Each fork of a 1,200 kg stacker is a bent channel of 6 mm steel, open below, 170 wide and 65 deep. Alone it is too weak. Design the stiffener that goes inside it, two to a fork, 1,600 a year.

Lengths count from the fork's heel toward the tip, heights from the floor with the forks down. The channel's web has its underside at 84. Its flanges reach down to 25, and taper up to 50 between 890 and 1,000. From 1,000 a 15 thick tip plate follows, underside at 75. Over the stiffeners the channel begins at -12, and a back plate stands on it from there to 0. A cross plate at heights 200 to 220 ends at -105, behind the inner stiffener; the outer one has an upright side plate beside it instead.

The truck's leg lies under the fork, 50 to each side of its middle. Below 78 the chassis reaches to -112. A sensor's 4 mm lead must cross to the fork's middle at 895.

Each fork carries 5.9 kN centred at 600, or 3 kN at its tip, 1,150 out.

The heel sees 5.9 kN x 0.6 = 3.5 kN m. The channel's modulus is about 13,300 mm³, which would mean 265 MPa. Depth is limited by the floor, so the rib adds steel inside the channel: 15 thick and 57 deep, from 27 to 84. Two of them bring the modulus to about 35,000 and the stress to about 100 MPa.

The same plate turns up behind the heel and runs up the back plate to 420, so the fork's moment goes into the carriage without a joint at the corner. It starts at -105, where the inner rib meets the cross plate and both clear the chassis by 7.

Toward the tip the moment falls, and from 665 on the lower edge rises. The rib runs 65 on under the tip plate, so that this joint isn't a bare butt weld. A 36 x 14 slot lets the lead through. Two 6.6 holes hold the plate while its edges are broken. It is cut from S355 by laser and welded in.

The model, in build123d:

```python
"""Fork rib. x runs toward the tip, with the fork's heel at x = 235; y is the height from the floor."""

from build123d import *

FORK_H = 65
FORK_T = 6
FORK_L = 1150
FORK_TOP = 90
FORK_HEEL = 235
BACKREST_T = 12
BACKREST_Y = FORK_HEEL - BACKREST_T
NOSE_L = 150
NOSE_T = 15
NOSE_FLANGE = 40
NOSE_Y = FORK_HEEL + FORK_L - NOSE_L
NOSE_LAP = 65
RIB_T = 15
RIB_Y = 130
RIB_TAPER = 900
RIB_TOP = 420
RIB_WAY = (1130, 65)
BEAM_Z = 200
JIG_HOLE = 6.6
RIB_JIG_HOLES = [(185, 150), (800, 56)]
CUT = Mode.SUBTRACT


def outline(points, mode=Mode.ADD):
    """A polygon in the open sketch; a third number rounds that corner."""
    face = Face(Wire.make_polygon([p[:2] for p in points]))
    for x, y, radius in (p for p in points if len(p) > 2):
        face = face.fillet_2d(radius, [face.vertices().sort_by_distance((x, y, 0))[0]])
    add(face if face.normal_at().Z > 0 else -face, mode=mode)


def holes(points, d):
    with Locations(*points):
        Circle(d / 2, mode=CUT)


foot, top, seat = FORK_TOP - FORK_H + 2, FORK_TOP - FORK_T, FORK_TOP - NOSE_T
with BuildPart() as rib:
    with BuildSketch():
        outline([(RIB_Y, foot, 15), (RIB_TAPER, foot), (NOSE_Y, FORK_TOP - NOSE_FLANGE - 3, 100), (NOSE_Y + NOSE_LAP, seat - 6), (NOSE_Y + NOSE_LAP, seat), (NOSE_Y, seat), (NOSE_Y, top),
                 (BACKREST_Y, top), (BACKREST_Y, RIB_TOP), (BACKREST_Y - 30, RIB_TOP, 10), (RIB_Y, BEAM_Z + 50, 20)])
        with Locations(RIB_WAY):
            SlotOverall(36, 14, mode=CUT)
        holes(RIB_JIG_HOLES, JIG_HOLE)
    extrude(amount=RIB_T)

result = rib.part
```
